Three times in each servo, a fixed steel gear pin, 2.5 mm in diameter, ends in glass-filled nylon. Design the piece that goes between pin and nylon. The same piece must serve all three places, which makes 60,000 a year.

Measure from the nylon's face. The hole in it is 4.96 mm in diameter and at least 1.5 mm deep. On the open side a gear turns on the pin, and its end face comes as close as 0.35 mm. That gear drifts along the pin and needs something better than nylon to rub on. Its end face is steel, but in the one place that faces up, a brass wheel lies flush round the steel from 5 mm diameter outward.

At stall the most loaded pin end pushes sideways with about 205 N. The pin must slide in by hand during assembly. Two of the places face downward when the cover is fitted, so the piece has to stay in by itself. The gears run in grease.

The 205 N has to be spread. A bare pin in 1.5 mm of nylon would press with 205 / (2.5 × 1.5) = 55 MPa. A 5 mm bush bears on 1.3 mm, its length less a 0.2 mm lead-in, and brings that down to 205 / (5 × 1.3) = 32 MPa.

Free-cutting brass suits it: it turns quickly from bar, which matters at 60,000 a year, and a steel gear can rub on it in grease. In the place that faces up, the flange's outer 0.5 mm meets the brass wheel. Brass on brass is a poor pair, but spur gears press along the pin with little more than their own weight, about 0.1 N here, so in grease it will do.

The seat is 5 mm in diameter and 1.5 mm long, knurled and 0.04 mm tight in the hole, with a small lead-in. The knurl holds the bush in the cover while that is upside down. The 2.52 mm bore lets the pin slide in.

A flange, 6 mm across and 0.3 mm thick, gives the gear its thrust face and still fits the 0.35 mm gap. Because the gear pushes on the flange, it drives the bush into its hole rather than out.

The part in CadQuery (millimetres):

```python
"""Bush. Its seat is knurled. The flange is the gears' thrust face, so they keep the bush in too. Origin under the flange."""

import cadquery as cq

PIN_D = 2.5
BUSH_BORE = PIN_D + 0.02
BUSH_D = 5
BUSH_L = 1.5
BUSH_FLANGE_D = 6
BUSH_FLANGE_T = 0.3

r, bore = BUSH_D / 2, BUSH_BORE / 2
outline = [(bore, -BUSH_L), (r - 0.2, -BUSH_L), (r, 0.2 - BUSH_L), (r, 0), (BUSH_FLANGE_D / 2, 0), (BUSH_FLANGE_D / 2, BUSH_FLANGE_T), (bore, BUSH_FLANGE_T)]
bush = cq.Workplane("XZ").polyline(outline).close().revolve(360, (0, 0, 0), (0, 1, 0))

result = bush
```
